- Job: hold a worm 60 mm from a 99 mm wheel, 24 mm wide, and keep the grease in.
- Datum: the wheel's axis, upright, and the worm's plane. x runs along the worm.
- Side covers above and below: joint faces at ±46 mm, spigots 111.94 mm across and 5 mm deep, eight M6 on 132 mm. They carry the wheel's bearings and hang the unit.
- Worm bearings: outside 62 mm at x = −50 to −67, and 52 mm at x = 50 to 66.
- End covers: joint faces at x = −103 and 78, four M5 each on 74 mm.
- Motor: 50 N, 60 mm beyond x = −103.
- Mesh force: 444 N along the worm.
- Behind the wheel, opposite the worm: M10 × 1 filler and drain plugs, and an M4 cable clip. A plate stands 105 mm from the axis.
- Laboratory use; five a year.

Two crossing bores with a grease room between them make a shape that is mostly hollow. I sand cast it in aluminium A356 round one core, parted in the worm's plane. The drum has 1.2° of draft and the outside junctions 4 mm radii.

The core also widens the room behind the wheel to 64 mm radius. The opening above and below it is only 54, so a cutter would have to reach under its lip. This pocket stops 27 mm from the worm's plane, which leaves 5 mm of metal under the M6 holes.

The drum is 148 mm across at its faces and the barrel 90 mm, which leaves 14 mm round the larger bearing. Both worm seats are bored in one set-up, so that they line up. The worm enters through the 62 mm end. Cover seats are turned to 112 mm and 7 mm deep. A flat pad at 77 mm takes both plugs and the clip, clear of the plate.

The part in CadQuery (millimetres):

```python
"""Housing."""

import math
import cadquery as cq

PITCH = {2: 0.4, 3: 0.5, 4: 0.7, 5: 0.8, 6: 1, 8: 1.25, 10: 1.5}
TAP_DRILL = {2: 1.6, 3: 2.5, 4: 3.3, 5: 4.2, 6: 5, 8: 6.8, 10: 8.5}
POINT = 140  # drill point
CENTRES = 60
INPUT_BEARING = (30, 62, 17.25, 16, 14, 7.5, 16, 11.927, -100.123, 111.295)  # 30206
END_BEARING = (25, 52, 16.25, 15, 13, 6.3, 16, 11.921, -82.886, 93.196)  # 30205
DRAFT, DRUM_DRAFT, CAST_R = 1.5, 1.2, 4
DRUM_D, DRUM_HALF = 148, 46
BARREL_D, BARREL_X = 90, (-103, 78)
GEAR_ROOM_D, WORM_ROOM_D, WORM_ROOM_HALF = 108, 56, 46
BEARING_SEAT_END = {-1: WORM_ROOM_HALF, 1: WORM_ROOM_HALF - 2}  # from the middle, toward the motor and away from it
SUMP_R, SUMP_HALF, SUMP_CORNER_R = 64, 27, 10  # the room widens behind the wheel
COVER_SEAT_D = 112
COVER_SEAT_DEEP = 7
COVER_PCD, COVER_THREAD = 132, 11
END_PCD, END_THREAD = 74, 13
PAD_W, PAD_Y = 18, 77  # for the plugs; the gears are packed in a synthetic grease that doesn't run, and have no vent
PLUG_Z = 21
PLUG_D = 10
HOUSING_CLIP_Z, HOUSING_CLIP_THREAD = -8, 6.5


def tan(degrees):
    return math.tan(math.radians(degrees))


def facing(point, way, x_dir=(1, 0, 0)):
    """A workplane whose z points the given way."""
    return cq.Workplane(cq.Plane(point, x_dir, way))


def turned(points):
    """A turned piece from (radius, z)."""
    return cq.Workplane("XZ").polyline(points).close().revolve(360, (0, 0), (0, 1))


def drill_depth(size, thread):
    """How deep the tap drill's full diameter goes under a blind thread."""
    return thread + 2 * PITCH[size]


def point_length(diameter):
    return diameter / 2 / tan(POINT / 2)


def tapped(size, thread):
    """The room of a blind metric thread, from z = 0 down."""
    drill, depth = TAP_DRILL[size], drill_depth(size, thread)
    return turned([
        (0, 0),
        (size / 2, 0),
        (size / 2, -thread),
        (drill / 2, -thread),
        (drill / 2, -depth),
        (0, -depth - point_length(drill)),
    ]).val()


def housing_skin():
    """Drum, barrel and plug pad as the sand forms them, longer than their machined faces."""
    high = DRUM_HALF + 12
    waist, rim = [DRUM_D / 2 + (DRUM_HALF - z) * tan(DRUM_DRAFT) for z in (0, high)]
    barrel = (
        facing((BARREL_X[0] - 12, -CENTRES, 0), (1, 0, 0), (0, -1, 0))
        .circle(BARREL_D / 2)
        .extrude(BARREL_X[1] - BARREL_X[0] + 24)
    )
    skin = (
        cq.Workplane("XY")
        .cylinder(2 * high, rim - 0.05)
        .rotate((0, 0, 0), (0, 0, 1), 90)
        .union(barrel)
        .edges("%BSPLINE")
        .fillet(CAST_R)
        .union(turned([(0, -high), (rim, -high), (waist, 0), (rim, high), (0, high)]))
    )
    half, front, root = PAD_W / 2, PAD_Y + 4, DRUM_D / 2 - 8
    pad = (
        cq.Workplane("XY")
        .polyline([(half, front), (-half, front), (-half - 15, root), (half + 15, root)])
        .close()
        .extrude(high, taper=DRAFT)
    )
    return skin.union(pad).union(pad.mirror("XY"))


def housing_room():
    """What the core leaves free for wheel, worm and grease."""
    sump = (
        cq.Workplane("XZ")
        .moveTo(0, -SUMP_HALF)
        .lineTo(SUMP_R - SUMP_CORNER_R, -SUMP_HALF)
        .tangentArcPoint((SUMP_R, -SUMP_HALF + SUMP_CORNER_R), relative=False)
        .lineTo(SUMP_R, SUMP_HALF - SUMP_CORNER_R)
        .tangentArcPoint((SUMP_R - SUMP_CORNER_R, SUMP_HALF), relative=False)
        .lineTo(0, SUMP_HALF)
        .close()
        .revolve(180, (0, 0), (0, 1))
        .faces("<Y")
        .edges()
        .fillet(CAST_R)
    )
    worm_room = (
        facing((BARREL_X[0] - 5, -CENTRES, 0), (1, 0, 0), (0, 1, 0))
        .circle(WORM_ROOM_D / 2)
        .extrude(WORM_ROOM_HALF - BARREL_X[0] + 5)
    )
    return (
        sump.union(cq.Workplane("XY").cylinder(2 * DRUM_HALF + 8, GEAR_ROOM_D / 2))
        .union(worm_room)
        .edges(cq.selectors.NearestToPointSelector((WORM_ROOM_HALF, -CENTRES, 0)))
        .fillet(CAST_R)
    )


def chamfered_bore(diameter, depth, lead=0.5):
    """The room of a flat-bottomed seat with its lead-in, from z = 0 down."""
    return turned([
        (0, 0),
        (diameter / 2 + lead, 0),
        (diameter / 2, -lead),
        (diameter / 2, -depth),
        (0, -depth),
    ]).val()


def cut_at(body, places, room):
    """The body with the room taken out at each of the places."""
    return body.cut(places.eachpoint(lambda loc: room.moved(loc), True))


machined = cq.Workplane("XY", origin=(BARREL_X[0], PAD_Y - 2 * DRUM_D, 0)).box(
    BARREL_X[1] - BARREL_X[0], 2 * DRUM_D, 2 * DRUM_HALF, centered=(False, False, True)
)
housing = housing_skin().intersect(machined).cut(housing_room())

for side in (1, -1):
    face = facing((0, 0, side * DRUM_HALF), (0, 0, side))
    housing = cut_at(housing, face, chamfered_bore(COVER_SEAT_D, COVER_SEAT_DEEP))
    housing = cut_at(housing, face.polarArray(COVER_PCD / 2, 0, 360, 8), tapped(6, COVER_THREAD))
    plug = (
        facing((0, PAD_Y, side * PLUG_Z), (0, 1, 0))
        .circle(PLUG_D / 2)
        .extrude(-(PAD_Y - GEAR_ROOM_D / 2))
    )
    housing = housing.cut(plug)  # M10 x 1

for x, way, bearing in ((BARREL_X[0], -1, INPUT_BEARING), (BARREL_X[1], 1, END_BEARING)):
    face = facing((x, -CENTRES, 0), (way, 0, 0), (0, 1, 0))
    housing = cut_at(housing, face, chamfered_bore(bearing[1], abs(x) - BEARING_SEAT_END[way]))
    housing = cut_at(housing, face.polarArray(END_PCD / 2, 0, 360, 4), tapped(5, END_THREAD))

housing = cut_at(housing, facing((0, PAD_Y, HOUSING_CLIP_Z), (0, 1, 0)), tapped(4, HOUSING_CLIP_THREAD))

result = housing
```
